Two round belts of 5 mm diameter drive a roller conveyor from this wheel, one to the roller on each side. It sits on a worm gearbox shaft of 14 mm diameter, 31 mm long from its shoulder, with a 5 x 5 x 25 mm key and an M6 thread in the end. From that shoulder the belts run at 8 and 18 mm, in line with the rollers' grooves. The shaft turns at 93 rpm and the belts must run at 230 mm/s. The gearbox gives 13 N m. One wheel per conveyor, 20 conveyors a year, indoors.

Belt speed fixes the diameter: 230 mm/s at 93 rpm needs a pitch diameter of 47 mm. With a 5 mm belt that means a groove root of 42 mm. The grooves are 6 mm wide with round bottoms, and an outside of 50 mm makes them 4 mm deep, so most of the belt lies below the rim.

The wheel is 32 mm long, 1 mm more than the shaft. A washer and screw on the shaft's end therefore clamp it against the shoulder. The keyway runs the full length. At 13 N m the key pushes with about 1.9 kN, and nearly 12 mm of metal remains between the keyway and the groove roots, so aluminium is enough. It is turned from bar, the keyway is cut, and the wheel is anodised with the bore masked.

The model, in build123d:

```python
"""Sheave. z = 0 is the end under the washer; the shaft's shoulder is at z = 32."""

from build123d import *

KEY_PLAY = 0.04
GROOVES = (14, 24)
GROOVE_W = 6
SHEAVE_D = 50
SHEAVE_ROOT = 42
SHEAVE_L = 32
WORM_SHAFT = 14
CUT = Mode.SUBTRACT


def block(x0, x1, y0, y1, z0, z1, mode=Mode.ADD):
    with Locations(((x0 + x1) / 2, (y0 + y1) / 2, (z0 + z1) / 2)):
        Box(abs(x1 - x0), abs(y1 - y0), abs(z1 - z0), mode=mode)


def disc(d, z0, z1, mode=Mode.ADD):
    with Locations((0, 0, (z0 + z1) / 2)):
        Cylinder(d / 2, abs(z1 - z0), mode=mode)


def key_size(shaft):
    """DIN 6885: width, and the radii of the shaft's and the hub's keyway floors."""
    w, sunk = (6, 3.5) if shaft > 17 else (5, 3)
    return w, shaft / 2 - sunk, shaft / 2 - sunk + w + 0.3


def keyed_bore(shaft, length):
    w, _, roof = key_size(shaft)
    disc(shaft, 0, length, CUT)
    block(0, roof, -(w + KEY_PLAY) / 2, (w + KEY_PLAY) / 2, 0, length, CUT)


def belt_grooves(root):
    with BuildSketch(Plane.XZ) as section:
        with Locations(*[(root / 2 + GROOVE_W, z) for z in GROOVES]):
            SlotOverall(2 * GROOVE_W, GROOVE_W)
    revolve(section.sketch, Axis.Z, mode=CUT)


with BuildPart() as p:
    disc(SHEAVE_D, 0, SHEAVE_L)
    belt_grooves(SHEAVE_ROOT)
    keyed_bore(WORM_SHAFT, SHEAVE_L)

result = p.part
```
